The eight speed controllers of an octocopter need a shelf above its hub. All positions are from the hub's centre. Eight M3 posts carry the shelf at radius 57.7, in pairs 8.5° either side of 45°, 135°, 225° and 315°. Clamp nuts lie 15 mm below it at the same radius, 8.5° either side of 0°, 90°, 180° and 270°. A nut driver must reach them from above.

The controllers are 52 × 36 mm boards, centred at radius 87 every 45° from 0°, with the 52 mm side radial, on 2 mm pads. Their solder tails stick out below at radius 64, 6 mm either side. Motor plugs come up from beneath at radius 100. Each board must be held down, yet be replaceable.

A power board stands on four M3 screws in a 45 mm square, and leads drop through the middle. Boards and wiring weigh about 0.6 kg. We build 60 a year.

Holes and edges do all the work here, so the deck is routed from 2 mm phenolic laminate, which also insulates.

It is an octagon, 180 across flats, with a flat under each controller. The edge at radius 90 stops short of the motor sockets, which can then be plugged in from below while the boards overhang.

At 0°, 90°, 180° and 270° a window of 16 × 27 mm clears the solder tails and also lets the nut driver down to the clamp nuts. A fitted controller's edge is only 3.9 mm from the nuts' axes, so the driver must be slim, at most 7.5 mm outside; a thicker one is ground down to that. The other four positions have posts close by, so a slot of 18 × 6 mm clears just the tails.

Two small slots beside each controller take a cable tie round board and deck, which is cut when a board is changed. A 48 mm bore passes the central leads, and eight 15 mm holes on the arms' lines give other leads a way down.

The part in build123d (millimetres):

```python
"""Deck."""

import math
from build123d import *

PLATE = 2
M3_FREE = 3.4
TIE_T = 1
ARMS = 8
ARM_STEP = 360 / ARMS
ARM_ANGLES = [ARM_STEP * (k + 0.5) for k in range(ARMS)]
CLAMP_STATIONS, CLAMP_BOLTS = (56, 106), 28
DECK_FLATS = 180
DECK_BORE = 48
DECK_HOLE_R = 81
DECK_HOLE_D = 15
NUT_WINDOW_R, NUT_WINDOW, TAIL_SLOT = 60, (16, 27), (18, 6)
STACK_HOLES = 45
ESC_W = 36
ESC_R = 87
ESC_TIE_X = -7
ESC_WIRES_X = 22.7
SIDES = (-1, 1)


def polar(r, angle):
    return r * math.cos(math.radians(angle)), r * math.sin(math.radians(angle))


def grid(dx, dy):
    return [(sx * dx / 2, sy * dy / 2) for sx in SIDES for sy in SIDES]


def clamp_bolt(k, station, side):
    """Where a bolt of arm k stands in the hub."""
    (x, y), (dx, dy) = polar(CLAMP_STATIONS[station], ARM_ANGLES[k]), polar(side * CLAMP_BOLTS / 2, ARM_ANGLES[k] + 90)
    return x + dx, y + dy


DECK_POSTS, INNER_NUTS = ([clamp_bolt(k, 0, s * (-1) ** k) for k in range(ARMS)] for s in (1, -1))  # each arm's inner clamp has two through bolts: one carries a deck post, the other a nut


def pierce(points, d):
    """Round holes in the sketch being drawn."""
    with Locations(*points):
        Circle(d / 2, mode=Mode.SUBTRACT)


with BuildPart() as deck:
    with BuildSketch() as face:
        RegularPolygon(DECK_FLATS / 2, ARMS, major_radius=False, rotation=ARM_ANGLES[0])
        fillet(face.vertices(), 3)
        # Openings under the controllers' solder tails; the larger ones also let a nut driver down to the inner clamps
        with PolarLocations(NUT_WINDOW_R, ARMS // 2):
            RectangleRounded(*NUT_WINDOW, 4, mode=Mode.SUBTRACT)
        with PolarLocations(ESC_R - ESC_WIRES_X, ARMS // 2, ARM_STEP):
            SlotOverall(*TAIL_SLOT, rotation=90, mode=Mode.SUBTRACT)
        with PolarLocations(ESC_R + ESC_TIE_X, ARMS):
            with Locations(*[(0, s * (ESC_W + TIE_T) / 2) for s in SIDES]):
                SlotOverall(6, 3, mode=Mode.SUBTRACT)
        pierce([(0, 0)], DECK_BORE)
        pierce([polar(DECK_HOLE_R, a) for a in ARM_ANGLES], DECK_HOLE_D)
        pierce(DECK_POSTS + grid(STACK_HOLES, STACK_HOLES), M3_FREE)
    extrude(amount=PLATE)

result = deck.part
```
